The lid of a motor's terminal box must keep out dust and water jets, and still seal after the fitter has opened it several times.

The box ends in a flat steel flange, 95 mm square outside. Its flat face begins 42.5 mm from the centre on each side, with 13 mm corner radii. Four tapped necks, 5.2 mm in diameter and 1.3 mm high, stand on it at 42 mm either way from the centre. The lid is sheet steel and comes down metal to metal on these necks. Its rim leaves a room 96 mm square.

The seal fills the gap between flange and lid. It sees up to 120 °C near the motor. It should be cheap, at 50,000 a year.

The necks fix the closed gap at 1.3 mm, however hard the screws are turned, so the free thickness sets the squeeze. Sponge of 2 mm is pressed by 0.7 mm, or 35%. That is enough to follow the waves of drawn sheet, and little enough to spring back when the lid is reopened. A solid rubber sheet would need far more force than four small screws and thin steel should give.

Closed-cell EPDM sponge stands the 120 °C and soaks up no water. A steel-rule die cuts it from sheet in one stroke.

The outline is 95.5 mm square, which fits inside the lid's rim. The opening is 83 mm square with 13 mm corners, which leaves a band 6.25 mm wide; 5 mm of it bears on the flange's flat.

Four 5.2 mm holes fit round the necks and hold the gasket in place while the lid goes on. At least 3 mm of sponge remains round each hole, so it does not tear in handling.

The model, in FreeCAD:

```python
"""Lid gasket."""

import FreeCAD as App
import Part
from FreeCAD import Vector

LID_SCREW = 42
LID_GASKET_T = 2
NECK_D = 5.2
LID_GASKET, LID_GASKET_OPENING = (95.5, 95.5, 5.5), (83, 83, 13)
LID_SCREWS = [(i * LID_SCREW, j * LID_SCREW) for i in (-1, 1) for j in (-1, 1)]


def rounded_plate(length, width, radius):
    """Plate centred on the origin, with its upright edges rounded."""
    plate = Part.makeBox(length, width, LID_GASKET_T, Vector(-length / 2, -width / 2, 0))
    upright = [e for e in plate.Edges if e.BoundBox.ZLength > LID_GASKET_T / 2]
    return plate.makeFillet(radius, upright)


gasket = rounded_plate(*LID_GASKET).cut(rounded_plate(*LID_GASKET_OPENING))
for x, y in LID_SCREWS:
    gasket = gasket.cut(Part.makeCylinder(NECK_D / 2, LID_GASKET_T, Vector(x, y, 0)))

result = gasket
Part.show(result)
```
